Closing piece for the top of a sliding steel frame in a rope hoist.

- The frame's two channels are 30 mm wide, 20 mm deep and 2 mm thick. They open toward each other, with backs 257.6 mm apart outside. Their tops are level.
- A rope sheave hangs beneath, between two upright girder plates. These are 210 mm long and 3 mm thick, 22.2 mm over both. Their middle lies 2.3 mm right of the frame's middle and 3.3 mm forward.
- The sheave pulls down with up to 4.4 kN.
- The frame rises between two fixed caps 266 mm apart.
- Dusty indoor use.
- 400 a year.

The piece ties the channels' tops together and passes the girders' load into them. The girders do the bending over the span. Alone, the plate bridges only the gap from a girder's end to the channel's flanges, 6.1 mm on the longer side. There 2,150 N × 6.1 mm gives 13 N m. On a section 30 × 5 mm, with a modulus of 125 mm³, that is 105 MPa, so 5 mm of S235 is enough.

The outline follows the frame: 257.6 × 30 mm, flush with the channels' backs and edges, which leaves 4.2 mm to each fixed cap. Both girders lie within the 30 mm width.

It is laser-cut flat with 1 mm corners, has no holes, and is zinc plated with the welded frame.

The model, in build123d:

```python
"""Stage head."""

from build123d import *

CUT = Mode.SUBTRACT
FRAME_W = 300
FRAME_X = FRAME_W / 2
UPRIGHT = (40, 20, 3)
SHOE_PLAY = 0.2
FLANGE_PLAY = 0.35  # between a shoe and each flange of its channel: nothing sets it, so it takes up the scatter of stock and welding
STAGE = (30, 20, 2)
STAGE_HEAD_T = 5
STAGE_SHOE = (UPRIGHT[0] - 2 * UPRIGHT[2] - 2 * FLANGE_PLAY, 50, 12)
SHOE_PAD = (18, 44, 5)
SHOE_SHIM = 1
STAGE_X = FRAME_X - UPRIGHT[2] - SHOE_PLAY - STAGE_SHOE[2] - SHOE_SHIM - SHOE_PAD[2]


def plate(size, radius, *holes):
    """A plate with rounded corners; each of holes is a diameter and its places."""
    with BuildPart() as piece:
        with BuildSketch():
            RectangleRounded(size[0], size[1], radius)
            for d, places in holes:
                with Locations(*places):
                    Circle(d / 2, mode=CUT)
        extrude(amount=size[2])
    return piece.part


result = plate((2 * STAGE_X, STAGE[0], STAGE_HEAD_T), 1)
```
